Four feet carry a heavy drone on its two tubular skids. Each one slips over an aluminium tube 35 mm across, on a straight length of about 120 mm, and must stay put without tools or hardware. It is pushed on from the tube's end, round bends of 80 mm radius.

The ground lies 33 mm below the tube's axis. At rest a foot carries 1.05 kN, and several times that for a moment on landing. It should grip wet concrete, spare the tube from stones, and last for years in sun, rain and ozone. The yearly need is 2000.

EPDM stands sun and ozone well, so I mould the foot in that, round a core pin.

The bore is 34 mm on a 35 mm tube. The 3 per cent stretch holds the foot in place, yet lets it be worked round the bends with some soap. Round the tube the rubber is 5.5 mm thick. Below, it reaches down to a flat sole 22 mm wide between rounded edges, with 16 mm of rubber to take the landing.

The foot is 72 mm long at the sole, which spreads the resting load to about 0.7 MPa. Toward the top it narrows to a band about 25 mm wide. The upper side only holds the foot on, and a short band is easier to stretch over the tube. A shallow recess on each flank finishes the shape.

The model, in FreeCAD:

```python
"""Foot."""

import math
import FreeCAD as App
import Part
from FreeCAD import Vector


def sin(degrees):
    return math.sin(math.radians(degrees))


def cos(degrees):
    return math.cos(math.radians(degrees))


ARM_Z = 714
SKID_Z = -681
FOOT_L = 76
FOOT_BAND = 26
FOOT_D = 45
FOOT_SOLE = 28
FOOT_RECESS, FOOT_RECESS_Z, FOOT_RECESS_DEPTH = (46, 30, 13), -19, 2
FOOT_BORE = 34
SIDES = (1, -1)


def mirrored(half):
    """An outline from its half on the positive side of the first axis."""
    return [*half, *[(-a, b) for a, b in reversed(half)]]


def rounded(centres, angles, radius, z):
    """A wire of corner arcs about the centres, joined by straight lines."""
    arcs = []
    for (x, y), start, end in zip(centres, angles, angles[1:]):
        arcs.append([Vector(x + radius * cos(a), y + radius * sin(a), z)
                     for a in (start, (start + end) / 2, end)])
    edges = []
    for arc, following in zip(arcs, arcs[1:] + arcs[:1]):
        edges.append(Part.Arc(*arc).toShape())
        edges.append(Part.LineSegment(arc[2], following[0]).toShape())
    return Part.Wire(edges)


sole, r = -SKID_Z - ARM_Z, FOOT_D / 2

# Section, extruded along the foot
x = -FOOT_L / 2
right = Vector(x, r * cos(15), -r * sin(15))
left = Vector(x, -r * cos(15), -r * sin(15))
arc = Part.Arc(right, Vector(x, 0, r), left).toShape()
lower = Part.makePolygon([left, Vector(x, -FOOT_SOLE / 2, sole), Vector(x, FOOT_SOLE / 2, sole), right])
foot = Part.Face(Part.Wire([arc] + lower.Edges)).extrude(Vector(FOOT_L, 0, 0))
sole_edges = [e for e in foot.Edges
              if abs(e.CenterOfMass.x) < 0.01 and e.CenterOfMass.z < sole + 0.01]
foot = foot.makeFillet(4, sole_edges)
foot = foot.cut(Part.makeCylinder(FOOT_BORE / 2, FOOT_L + 2, Vector(x - 1, 0, 0), Vector(1, 0, 0)))

# Side outline
outline = [Vector(a, -FOOT_D, b) for a, b in mirrored([
    (FOOT_L / 2 - 2, sole - 1), (FOOT_L / 2, -8), (FOOT_BAND / 2, 12), (FOOT_BAND / 2 - 1, r + 1)])]
side = Part.Face(Part.makePolygon(outline + outline[:1]))
foot = foot.common(side.extrude(Vector(0, 2 * FOOT_D, 0)))

# Recesses in the flanks, with corners of radius 3 and walls tapered by 30 degrees
low, high, tall = FOOT_RECESS
corner = 3
slope = (low - high) / 2 / tall
lean = math.degrees(math.atan(slope))
middle = (low + high) / 4 - corner / cos(lean)
h = tall / 2 - corner
centres = mirrored([(middle + h * slope, -h), (middle - h * slope, h)])
angles = [-90, lean, 90, 180 - lean, 270]
floor_corner = corner - FOOT_RECESS_DEPTH * math.tan(math.radians(30))
recess = Part.makeLoft([
    rounded(centres, angles, corner, 0),
    rounded(centres, angles, floor_corner, -FOOT_RECESS_DEPTH),
], True, True)

for s in SIDES:
    top, bottom = Vector(0, s * r * cos(15), -r * sin(15)), Vector(0, s * FOOT_SOLE / 2, sole)
    up = (top - bottom).normalize()
    along = Vector(-s, 0, 0)
    place = App.Placement(bottom + up * ((FOOT_RECESS_Z - sole) / up.z),
                          App.Rotation(along, up, along.cross(up), "ZXY"))
    foot = foot.cut(recess.transformed(place.toMatrix()))

result = foot
Part.show(result)
```
